A stepper motor has to be held in line with a ball screw inside the base of a desktop robot, 400 times a year. The motor is 56.4 mm square, weighs 0.7 kg, has a 38.1 mm pilot and four M4 threads on a 47.14 mm square, and holds with up to 0.9 N m; a flexible coupling 20 mm in diameter starts 12 mm ahead of its flange. Its axis runs 38 mm above the bottom of a seat 42 mm wide and 1.5 mm deep, milled in the floor of a trough 62 mm wide, with screw holes 13 mm to either side of the axis and 4 mm ahead of the motor's flange.

The coupling forgives only a little offset, so the pilot bore must sit at the right height over the foot. Both are milled in one set-up from 6061-T6, and the 41.96 mm foot finds the centre line in the 42 mm seat.

Above the seat the plate widens to 56 mm, because the lower motor screws lie 23.6 mm off the axis, outside the foot's edge. That still leaves 3 mm to each side of the trough. The inner corners have a 4.5 mm radius, so an ordinary cutter goes round the outline.

At 8 mm thick it stops 4 mm short of the coupling and takes M4 threads from below, 12 mm deep. The motor's 0.9 N m pulls on the two foot screws with only 0.9 / 0.026 = 35 N, so strength does not set the thickness. The motor is screwed on through plain holes.

CAD program (FreeCAD, mm):

```python
"""Motor mount. The origin lies on the motor's axis, in the face against its flange; y points up and z towards the coupling, so DOWN looks at the motor and BACK at the seat."""

import FreeCAD as App
import Part
from FreeCAD import Vector

DOWN = Vector(0, 0, -1)
BACK = Vector(0, -1, 0)
SIDES = (-1, 1)
PITCH = {2: 0.4, 3: 0.5, 4: 0.7, 6: 1}
CLEAR = {2: 2.4, 3: 3.4, 4: 4.5, 6: 6.6}
LEAD_IN = 0.5
SLIP = 0.04
AXIS_H = 38
SEAT_W = 42
MOUNT_T = 8
FOOT_SCREW_X = 13
MOTOR_PITCH = 47.14
MOTOR_PILOT = 38.1


def square(a, b):
    """The four corners of a hole pattern a by b."""
    return [(i * a / 2, j * b / 2) for i in SIDES for j in SIDES]


def drilled(shape, d, depth, face, points):
    """Holes into the face that looks this way."""
    return shape.cut([Part.makeCylinder(d / 2, depth, Vector(*p), -face) for p in points])


def tapped(shape, size, depth, face, points):
    """Tapped holes; the core is drilled two pitches deeper."""
    shape = drilled(shape, size, depth, face, points)
    return drilled(shape, size - PITCH[size], depth + 2 * PITCH[size], face, points)


def countersunk(shape, d, hole, face, points):
    return shape.cut([Part.makeCone(d / 2, hole / 2, (d - hole) / 2, Vector(*p), -face) for p in points])


def seat(shape, d, depth, face, points):
    """Reamed or bored holes, H7, with a lead-in."""
    shape = drilled(shape, d, depth, face, points)
    return countersunk(shape, d + 2 * LEAD_IN, d, face, points)


def outline(*points):
    """A polygon through the points as they stand."""
    corners = [Vector(x, y, 0) for x, y in points]
    return Part.Face(Part.makePolygon(corners + corners[:1]))


def both_halves(*points):
    return outline(*points, *[(-x, y) for x, y in reversed(points)])


foot = (SEAT_W - SLIP) / 2
profile = both_halves((foot - LEAD_IN, -AXIS_H), (foot, LEAD_IN - AXIS_H), (foot, 3 - AXIS_H), (28, 10 - AXIS_H), (28, 26), (26, 28))
mount = profile.extrude(Vector(0, 0, MOUNT_T))
corners = [e for e in mount.Edges
           if abs(e.BoundBox.ZLength - MOUNT_T) < 0.01 and 2 - AXIS_H < e.CenterOfMass.y < 4 - AXIS_H]
mount = mount.makeFillet(4.5, corners)
mount = seat(mount, MOTOR_PILOT, MOUNT_T, DOWN, [(0, 0, 0)])
mount = drilled(mount, CLEAR[4], MOUNT_T, DOWN, [(x, y, 0) for x, y in square(MOTOR_PITCH, MOTOR_PITCH)])
mount = tapped(mount, 4, 12, BACK, [(s * FOOT_SCREW_X, -AXIS_H, MOUNT_T / 2) for s in SIDES])

result = mount
Part.show(result)
```
